This plate is the underside of a quadcopter's body, with places given from the craft's centre, x to the side and y aft. On top lie four arms, each held by an M3 stud at (±23, ±38), an M3 screw from above at (±35, ±30) and a 3 mm dowel at (±27.1, ±24.3), and each bringing 20 N of lift at 235 mm, or 4.7 N m; a speed controller 54 by 61 mm sits on M3 studs at 30.5 mm centres and must lose its heat into the plate through a soft pad, and a power module with a 15 by 20 mm foot takes M3 screws from below at (-40.5, 0) and (-48.5, 0). Underneath, M3 screws hold a container ring at (0, ±38) and a strap at (-46, -13.5), and bars for a 1 kg payload hang at (±35, ±30); it flies in dry weather, and 200 are needed a year.

Heat decides the material. Aluminium 6061-T6 spreads what the speed controller gives off, and it also takes pressed-in studs and nuts.

The plate is 3 mm sheet, cut by laser, so its outline costs no tooling. The holes are then drilled in a jig, because the pressed parts need true sizes:

- 3 mm for the eight studs.
- 4.2 mm for seven clinch nuts, at the arm screws, the container ring and the strap.
- 2.98 mm, reamed, for the four dowels. They must sit tight, since they locate the arms.
- 3.2 mm clearance for the power module's screws.

The outline follows the loads. Ears reach x = ±40 under the arm roots, and the edge steps in to x = 30 between them. On one side a tongue runs out to x = -53, just past the module's foot, and also carries the strap. Tumbling takes off the laser's burr before the plate is anodised.

The part in build123d (millimetres):

```python
"""Bottom plate."""

import math
from build123d import *

M3_CLEAR = 3.2
PRESS_NUT_HOLE = 4.2
STUD_D = 3
DOWEL_SEAT = 2.98  # reamed: a press fit for the ISO 2338 m6 dowel
MOTOR_X, MOTOR_Y, ARM_ANGLE = 204, 191, 42
ROTORS = [("front right", -1, -1, 1, 132), ("rear right", -1, 1, -1, 49), ("rear left", 1, 1, 1, 127), ("front left", 1, -1, -1, 49)]
CORNERS = [(sx, sy) for _, sx, sy, _, _ in ROTORS]
SIDES = (-1, 1)
PLATE_T = 3
ROOT_DOWEL = (-243, -5.5)  # with the post stud, it locates the arm and holds it up until the arm is screwed down
POST = (23, 38)
ROOT_BOLT = (35, 30)
STACK = 30.5  # flight stack pattern, M3
BOTTOM_EDGE = [(27, -45, 5), (40, -34, 5), (40, -26, 4), (30, -18, 5), (30, 18, 5), (40, 26, 4), (40, 34, 5), (27, 45, 5)]
BOTTOM_TONGUE = [(-30, 18, 2), (-30, 10, 2), (-53, 10, 3), (-53, -19, 3), (-40, -19, 2)]  # carries the power module and the strap
MODULE_SCREWS = (-40.5, -48.5)
STRAP_AT = (-46, -13.5)
CRADLE_SCREW_Y = 38


def polar(radius, angle):
    return radius * math.cos(math.radians(angle)), radius * math.sin(math.radians(angle))


def on_arm(along, across):
    """A point of the rear left arm, in the frame's x and y."""
    (ax, ay), (bx, by) = polar(along, ARM_ANGLE), polar(across, ARM_ANGLE + 90)
    return MOTOR_X + ax + bx, MOTOR_Y + ay + by


def four(x, y):
    return [(sx * x, sy * y) for sx, sy in CORNERS]


def flip_x(corners):
    return [(-x, y, r) for x, y, r in reversed(corners)]


def outline(corners, plane=Plane.XY):
    """A closed sketch through corners (x, y, radius)."""
    bends = []
    for before, (x, y, r), after in zip(corners[-1:] + corners[:-1], corners, corners[1:] + corners[:1]):
        at = Vector(x, y)
        back, ahead = (Vector(*before[:2]) - at).normalized(), (Vector(*after[:2]) - at).normalized()
        half = math.radians(back.get_angle(ahead)) / 2
        crown = at + (back + ahead).normalized() * (r / math.sin(half) - r) if r else None
        bends.append((at + back * (r / math.tan(half)), crown, at + ahead * (r / math.tan(half))))
    with BuildSketch(plane) as sketch:
        with BuildLine():
            for (start, crown, end), (following, _, _) in zip(bends, bends[1:] + bends[:1]):
                if crown:
                    ThreePointArc(start, crown, end)
                if (following - end).length > 1e-6:
                    Line(end, following)
        make_face()
    return sketch.sketch


def holes(places, d):
    with BuildSketch() as sketch:
        with Locations(*places):
            Circle(d / 2)
    return sketch.sketch


POSTS = four(*POST)
DOWELS = four(*on_arm(*ROOT_DOWEL))
STACK_HOLES = four(STACK / 2, STACK / 2)
CRADLE_HOLES = [(0, s * CRADLE_SCREW_Y) for s in SIDES]
BOTTOM_HOLES = [(POSTS + STACK_HOLES, STUD_D), (DOWELS, DOWEL_SEAT), ([(x, 0) for x in MODULE_SCREWS], M3_CLEAR), (four(*ROOT_BOLT) + CRADLE_HOLES + [STRAP_AT], PRESS_NUT_HOLE)]

left = flip_x(BOTTOM_EDGE)
with BuildPart() as plate:
    with BuildSketch():
        add(outline(BOTTOM_EDGE + left[:3] + BOTTOM_TONGUE + left[-2:]))
        for places, d in BOTTOM_HOLES:
            add(holes(places, d), mode=Mode.SUBTRACT)
    extrude(amount=PLATE_T)

result = plate.part
```
